- Closes the lower end of a hi-hat clutch's tube and carries the felt and cymbal.
- Datum: the tube's axis and lower end.
- Tube: 11.11 mm over its thread, chamfered at 45° to a 9.4 mm end face with a 7.5 mm bore. It must run home here. The pull rod passes through, its surface up to 3.3 mm off the axis.
- A lock insert holds the tube's mating thread: a 17.4 mm disc with a tongue 11.6 mm wide reaching 14.6 mm out, from 3.3 to 15 mm up. It needs 0.6 mm of free movement downward.
- An M5 key bolt with a 9.2 mm collar draws the insert down. It is tilted 33° to the tube and enters from below and outside. Its collar's centre is 13.9 mm out and 1.8 mm up; the insert starts 4 mm along the bolt.
- Felt: 24.6 mm across, resting at 15 mm.
- Bolt torque up to 3 N·m. Sweat.
- 6,000 a year.

With its thread in the insert, this piece is a plain cup: zinc, die-cast with pocket, well and lip, and finished in satin chrome. Only the bolt's 5.5 mm hole is drilled.

The tube drops through an 11.4 mm well onto a 3 mm lip with a 7.7 mm hole. The pocket gives the insert 0.2 mm round its sides and 0.6 mm below, so the bolt's pull goes into jamming the tube on the lip.

At 3 N·m the bolt pulls with 3 kN. Its collar bears on 43 mm² of a sunk seat, square to the hole: 70 MPa. The tilt also pushes the tongue outward with 3 kN × sin 33° = 1.6 kN, taken by an end wall over 3 mm thick. That wall needs a test.

The body is 26.4 mm across, which supports nearly the whole felt, and 18 mm high. A lug reaching 18.2 mm out houses the bolt.

CAD program (FreeCAD, mm):

```python
"""Bottom nut. z = 0 is its underside; the tube's lower end, the brief's datum, stands on the lip at z = 3."""

import FreeCAD as App
import Part
from FreeCAD import Vector
from math import atan2, degrees, hypot, radians, sqrt, tan

DRAFT = 1
BAND_D = 9.4
CUP_D, CUP_H, CUP_EDGE, CUP_PARTING, LUG_X, LUG_W, LUG_R = 26.4, 18, 1, 16.5, 18.2, 17.6, 1.8
CHEEK_X, CHEEK_SLOPE = 12.5, 45
FLOOR, INSERT_D, INSERT_GAP = 5.7, 17.4, 0.2
LIP, LIP_BORE, WELL_D = 3, 7.7, 11.4  # the tube's end and its chamfer run home on this lip, at the bottom of a plain well
FLOAT = 0.6  # the insert stands clear of the floor, so the key bolt jams the tube's end on the lip
TONGUE_X, TONGUE_W = 14.6, 11.6
KEY_TILT, KEY_X, KEY_Z, RECESS_W = 33, 13.9, 4.8, 10.4  # the bolt's seat lies sunk between the lug's cheeks
KEY_GRIP = 4
KEY_HOLE = 5.5
KEY_SEAT = App.Placement(Vector(KEY_X, 0, KEY_Z), App.Rotation(Vector(0, 1, 0), -KEY_TILT))
Z_AXIS = Vector(0, 0, 1)


def turned(*points):
    """A revolve about z from its (radius, z) corners."""
    corners = [Vector(x, 0, z) for x, z in points]
    return Part.Face(Part.makePolygon(corners + corners[:1])).revolve(Vector(0, 0, 0), Z_AXIS, 360)


def above(plane, offset=0):
    """A block that fills the space over a plane."""
    block = Part.makeBox(100, 100, 100)
    block.Placement = plane.multiply(App.Placement(Vector(-50, -50, offset), App.Rotation()))
    return block


def drafted(plan, parting, height):
    """The plan from z = 0 to height, widest at the die's parting."""
    lower = keyhole(parting, *plan, -parting, DRAFT)
    upper = keyhole(parting, *plan, height - parting, DRAFT)
    return lower.fuse(upper)


def keyhole(z, d, reach, width, corner, blend, height, draft):
    """A disc with a lug toward +x, drawn at height z and raised by height; its walls lean in by draft."""
    r, side = d / 2, width / 2
    # the blend's centre, and the point where it meets the disc
    blend_x, blend_y = sqrt((r + blend) ** 2 - (side + blend) ** 2), side + blend
    scale = r / hypot(blend_x, blend_y)
    meet_x, meet_y = blend_x * scale, blend_y * scale
    meet_angle = degrees(atan2(blend_y, blend_x))
    inset = abs(height) * tan(radians(draft))

    def rib(x, y, out_x, out_y):
        """The wall's sloping line at a point of the plan, given the outward direction there."""
        return Part.makeLine(Vector(x, y, z), Vector(x - inset * out_x, y - inset * out_y, z + height))

    straight = reach - corner - blend_x
    # in order round the plan
    walls = [
        rib(blend_x, -side, 0, -1).extrude(Vector(straight, 0, 0)),
        rib(reach - corner, -side, 0, -1).revolve(Vector(reach - corner, corner - side, 0), Z_AXIS, 90),
        rib(reach, corner - side, 1, 0).extrude(Vector(0, width - 2 * corner, 0)),
        rib(reach, side - corner, 1, 0).revolve(Vector(reach - corner, side - corner, 0), Z_AXIS, 90),
        rib(blend_x, side, 0, 1).extrude(Vector(straight, 0, 0)),
        rib(meet_x, meet_y, meet_x / r, meet_y / r).revolve(Vector(blend_x, blend_y, 0), Z_AXIS, 90 - meet_angle),
        rib(meet_x, meet_y, meet_x / r, meet_y / r).revolve(Vector(0, 0, 0), Z_AXIS, 360 - 2 * meet_angle),
        rib(blend_x, -side, 0, -1).revolve(Vector(blend_x, -blend_y, 0), Z_AXIS, 90 - meet_angle),
    ]
    ends = []
    for level in (z, z + height):
        rim = [e for wall in walls for e in wall.Edges if all(abs(v.Z - level) < 1e-6 for v in e.Vertexes)]
        ends.append(Part.Face(Part.Wire(rim)))
    return Part.makeSolid(Part.makeShell(walls + ends))


def flats(shape):
    """The plane faces that look more up or down than sideways."""
    return [f for f in shape.Faces if isinstance(f.Surface, Part.Plane) and abs(f.Surface.Axis.z) > 0.5]


def cup_outside():
    low = (RECESS_W + 0.5) / 2
    high = low - CUP_H * tan(radians(2 * DRAFT))
    section = Part.makePolygon([
        Vector(0, -low, -1),
        Vector(0, low, -1),
        Vector(0, high, CUP_H - 1),
        Vector(0, -high, CUP_H - 1),
        Vector(0, -low, -1),
    ])
    recess = Part.Face(section).extrude(Vector(2 * LUG_X, 0, 0)).cut(above(KEY_SEAT))
    cheek = App.Placement(Vector(CHEEK_X, 0, 0), App.Rotation(Vector(0, 1, 0), -CHEEK_SLOPE))
    cup = drafted((CUP_D, LUG_X, LUG_W, LUG_R, 1.5), CUP_PARTING, CUP_H).common(above(cheek))
    return cup.makeFillet(CUP_EDGE, Part.Compound(flats(cup)).Edges).cut(recess)


def cup_pocket():
    """The insert's tongue bears on the end wall; under it the floor rises over the key bolt's seat."""
    well = turned((0, 0), (LIP_BORE / 2 + 0.1, 0), (LIP_BORE / 2, LIP), (BAND_D / 2, LIP), (WELL_D / 2, LIP + (WELL_D - BAND_D) / 2),
                  (WELL_D / 2 + 0.1, FLOOR), (0, FLOOR))
    pocket = keyhole(FLOOR, INSERT_D + 2 * INSERT_GAP, TONGUE_X - 0.1, TONGUE_W + 2 * INSERT_GAP, 0.6, 1,
                     CUP_H - FLOOR + 1, -2 * DRAFT)  # runs out past the rim
    pocket = pocket.common(above(KEY_SEAT, KEY_GRIP - FLOAT))
    floors = [f for f in flats(pocket) if f.CenterOfMass.z < CUP_H]
    return pocket.makeFillet(0.4, Part.Compound(floors).Edges).fuse(well)


key_hole = Part.makeCylinder(KEY_HOLE / 2, KEY_GRIP)
key_hole.Placement = KEY_SEAT

result = cup_outside().cut(cup_pocket()).cut(key_hole).removeSplitter()
Part.show(result)
```
